The body of a three-way ball valve holds a 110 mm ball between four seats and carries an air actuator. Distances in mm from the ball's centre.
- Pipe caps at front, left and right: male M116 × 2 from 66 to 75, flange 132 across landing at 80.5. Each presses a 1.5 gasket (116.2 to 121.5 across) to 1.2. Round its seat, each has a rim 88 across that reaches in to 43, its corner chamfered 2.2.
- The rear is closed; its seat, 81.9 across, backs on at 50.
- Stem 24.7 across, entering from inside. Its thrust washer is 34 across up to 57, with a 27.9 sleeve up to 64.5. O-ring at 74 in a 25 bore; packing 33 across from 83; gland M36 × 1.5 from 101 to 117.
- Actuator foot at 120: recess 55 × 3, M10 on 102 and M8 on 70, at 45 degrees.
- 40 bar of water, oil or air, up to 100 °C; 150 Nm from the actuator.
- Stem leaks must stay out of the actuator.
- 3,000 a year.

Three openings, a neck and a closed rear in one pressure-tight piece call for a casting, and water calls for stainless steel. I investment cast it in 316 and machine the threads, bores, sealing faces and pad.

The run is 125 outside and 112 inside: 4 × 112 / (2 × 6.5) = 34 MPa of hoop stress, with more at the crossing, which a pressure test must prove. The rear wall is 7 thick over a 64 opening, about 63 MPa as a clamped plate. The front bore is 113, so the ball passes in there.

A 46 neck leaves 5 of wall round the gland thread. An 8 thick web on each side widens toward the pad and carries the actuator's weight into the run. The pad is 96 square and 8 thick, with both bolt circles drilled through and a 54.9 spigot that centres the actuator. A slot 4 wide, cut 1.5 below the pad's face, leads a stem leak out at the rear.

The model, in CadQuery:

```python
"""Valve body."""

import math
import cadquery as cq

BORE = 64
BALANCE_D = 4
RUN_D, BAND_D, BAND_START, BODY_FACE, RIB_W = 125, 130, 58, 80.5, 36
RUN_BORE, BRANCH_BORE, BLIND_BOSS_D, BLIND_END, BLIND_WALL = 112, 113, 80, 69, 7
CAP_THREAD = 116
CAP_THREAD_END = 65
RELIEF_W = 4
GASKET_RECESS_D = 123
GASKET_ROOM = 1.2
SEAT_D = 82
SEAT_BACK = 50
SEAT_RIM = 43
SEAT_CHAMFER = 2.2
NOSE_D = 88
NECK_D, PAD_W, PAD_T, PAD_TOP, WEEP_D, WEEP_W, WEEP_Z = 46, 96, 8, 120, 40, 4, 118.5
F07 = 70
F10 = 102
RECESS_D = 55
RECESS_DEPTH = 3
SPIGOT_D, SPIGOT_TOP = RECESS_D - 0.1, PAD_TOP + RECESS_DEPTH - 0.5
STEM_D = 25
COLLAR_Z = 50
THRUST_D, THRUST_FACE, LINER_D, LINER_TOP, SEAL_LEAD = 35, 57, 28, 65, 1.2
PACKING_D = 33
PACKING_Z = 83
PACKING_H = 10
FOLLOWER_T = 2
DISCS = 4
DISC_H = 1.6
GLAND_THREAD = 36
GLAND_PITCH = 1.5
DISC_Z = PACKING_Z + PACKING_H + FOLLOWER_T
GLAND_Z = DISC_Z + DISCS * DISC_H
TOP = cq.Plane.named("XY")
FRONT, END = cq.Plane.named("XZ"), cq.Plane.named("YZ")  # their z points to -y and to +x


def turned(points, plane):
    """Feature: a half section (r, z) revolved about the plane's z."""
    section = cq.Plane(plane.origin, plane.xDir, -plane.yDir)
    return cq.Workplane(section).polyline(points).close().revolve(360, (0, 0, 0), (0, 1, 0))


def rod(d, z0, z1, plane=TOP):
    """Feature: a round boss from z0 to z1."""
    return cq.Workplane(plane).workplane(offset=z0).cylinder(z1 - z0, d / 2, centered=(True, True, False))


PORTS = [END, FRONT, cq.Plane((0, 0, 0), (0, -1, 0), (-1, 0, 0))]
REAR = cq.Plane((0, 0, 0), (-1, 0, 0), (0, 1, 0))


def body_outside():
    body = (
        rod(RUN_D, -BODY_FACE, BODY_FACE, END)
        .union(rod(BAND_D - 1, 0, BODY_FACE, FRONT))
        .edges("%BSPLINE")
        .fillet(6)
    )
    for port in (PORTS[0], PORTS[2]):
        body = body.union(turned([(0, BAND_START - 3), (RUN_D / 2 - 1, BAND_START - 3), (BAND_D / 2, BAND_START + 1), (BAND_D / 2, BODY_FACE), (0, BODY_FACE)], port))
    blind_boss = (
        turned([(0, 0), (NOSE_D / 2 + 2, 0), (NOSE_D / 2 + 2, SEAT_BACK + 3), (BLIND_BOSS_D / 2, BLIND_END), (0, BLIND_END)], REAR)
        .edges(">Y")
        .fillet(3)
    )
    rib = cq.Workplane("XY").box(2 * (BODY_FACE - 1), RIB_W, BAND_D / 2 + 0.5, centered=(True, True, False))
    web = (
        cq.Workplane("XZ")
        .polyline([(-32, 60), (32, 60), (44, PAD_TOP - 1), (-44, PAD_TOP - 1)])
        .close()
        .extrude(4, both=True)
    )
    pad = (
        cq.Workplane("XY", origin=(0, 0, PAD_TOP - PAD_T))
        .box(PAD_W, PAD_W, PAD_T, centered=(True, True, False))
        .edges("|Z")
        .fillet(10)
    )
    return (
        body.union(blind_boss)
        .union(rib)
        .union(rod(NECK_D, 0, PAD_TOP))
        .union(web)
        .union(pad)
        .union(rod(SPIGOT_D, PAD_TOP, SPIGOT_TOP))
    )


def body_inside():
    # The rim round a seat is chamfered to clear its neighbours.
    nose = turned(
        [
            (BORE / 2, SEAT_RIM),
            (NOSE_D / 2 - SEAT_CHAMFER, SEAT_RIM),
            (NOSE_D / 2, SEAT_RIM + SEAT_CHAMFER),
            (NOSE_D / 2, 60),
            (BORE / 2, 60),
        ],
        REAR,
    )
    # lets the pressure behind the blind seat
    balance = cq.Workplane("XY", origin=(-NOSE_D / 2 - 1, 0, 0)).box(
        NOSE_D / 2 + 1, SEAT_BACK + 2, BALANCE_D, centered=(False, False, True)
    )
    return (
        rod(RUN_BORE, -BODY_FACE - 10, BODY_FACE + 10, END)
        .union(rod(BRANCH_BORE, 0, BODY_FACE + 10, FRONT))
        .cut(nose)
        .union(rod(BORE, 0, BLIND_END - BLIND_WALL, REAR))
        .union(balance)
    )


body = body_outside().cut(body_inside())
for port in PORTS:
    body = (
        body.cut(rod(CAP_THREAD, CAP_THREAD_END, BODY_FACE, port))
        .cut(rod(CAP_THREAD + 0.6, CAP_THREAD_END - RELIEF_W, CAP_THREAD_END, port))
        .cut(rod(GASKET_RECESS_D, BODY_FACE - GASKET_ROOM, BODY_FACE, port))
    )

seal_lead = cq.Solid.makeCone(
    STEM_D / 2 + SEAL_LEAD * math.tan(math.radians(30)), STEM_D / 2, SEAL_LEAD, cq.Vector(0, 0, LINER_TOP)
)
body = (
    body.cut(rod(SEAT_D, 0, SEAT_BACK, REAR))
    .cut(rod(STEM_D, 0, PAD_TOP))
    .cut(rod(THRUST_D, COLLAR_Z, THRUST_FACE))
    .cut(rod(LINER_D, THRUST_FACE, LINER_TOP))
    .cut(seal_lead)
    .cut(rod(PACKING_D, PACKING_Z, PAD_TOP))
    .cut(rod(GLAND_THREAD - GLAND_PITCH, GLAND_Z + 2, PAD_TOP))
    .cut(rod(GLAND_THREAD, GLAND_Z + 4.5, PAD_TOP))
    .cut(rod(WEEP_D, WEEP_Z, SPIGOT_TOP))
)

# a stem leak runs out here, clear of the actuator
weep = cq.Workplane("XY", origin=(0, 0, WEEP_Z)).box(
    WEEP_W, PAD_W, SPIGOT_TOP - WEEP_Z, centered=(True, False, False)
)
body = body.cut(weep)

for d, circle in ((9, F07), (11, F10)):
    bolts = (
        cq.Workplane("XY", origin=(0, 0, PAD_TOP - PAD_T))
        .polarArray(circle / 2, 45, 360, 4)
        .circle(d / 2)
        .extrude(PAD_T)
    )
    body = body.cut(bolts)

result = body
```
